Six sprung wheels per robot each need an axle, 120 a year.

Measure from the wheel's middle. The wheel is 64 mm wide and has a sealed 6001 bearing (12 × 28 × 8) flush with each face. Outside each bearing sits a loose 3 mm spacer with a 12.2 mm bore. Then come the legs of the fork that carries the wheel: 3 mm sheet, inner faces at ±35 mm, each with a 6.6 mm hole on the axis. The wheel's bore between the bearings is 22 mm.

The axle stands still and the wheel turns. It carries 60 N at rest and up to 800 N when the robot drops off a kerb. It works in mud and water, and has to come out with hand tools.

With 800 N on two bearings whose centres are 7 mm inside the fork legs, the bending moment is 400 × 7 = 2.8 N m. On a 12 mm section with an M6 thread in it that gives about 18 MPa. Strength is no issue, so rust and easy turning choose the material: 303 stainless.

The axle is turned from 15 mm bright bar. The bar's own surface stays as a 48 mm collar between the bearings, so only the ends are cut. The collar fixes the distance between the inner rings. Collar, bearings and spacers add up to 48 + 16 + 6 = 70 mm, the full length and the room in the fork.

The seats measure 12.01 mm, a light press in the bearings. Each end is tapped M6, 15 deep. A screw through each fork leg pulls it against the axle's end, which clamps the axle still and ties the two legs together.

The model, in CadQuery:

```python
"""Road axle."""

import cadquery as cq

SIDES = (">Z", "<Z")
SHEET = 3
PITCH = {3: 0.5, 4: 0.7, 5: 0.8, 6: 1, 8: 1.25}
B6001 = (12, 28, 8)
JOURNAL = 0.01  # by which a shaft is larger than its bearing's bore
WHEEL_W = 64
PIN_D = 12
PIN_THREAD = 15
COLLAR_D = 15
SWING_ARM_W = 76


def tapped(body, side, d, depth):
    """A blind thread, with its core drilled three pitches deeper."""
    core = round(d - PITCH[d], 1)
    return (
        body.faces(side).workplane(origin=(0, 0, 0)).hole(d, depth)
        .faces(side).workplane(origin=(0, 0, 0)).hole(core, depth + 3 * PITCH[d])
    )


def pin(length, collar):
    """A 12 mm pin about its middle, tapped M6 at both ends; a collar lies between two bearings."""
    ring = cq.Workplane("XY").circle(COLLAR_D / 2).extrude(collar / 2, both=True).edges("%CIRCLE").chamfer(0.3)
    p = (
        cq.Workplane("XY")
        .circle((PIN_D + JOURNAL) / 2)
        .extrude(length / 2, both=True)
        .faces("<Z or >Z")
        .edges()
        .chamfer(0.5)
        .union(ring)
    )
    for side in SIDES:
        p = tapped(p, side, 6, PIN_THREAD)
    return p


result = pin(SWING_ARM_W - 2 * SHEET, WHEEL_W - 2 * B6001[2])
```
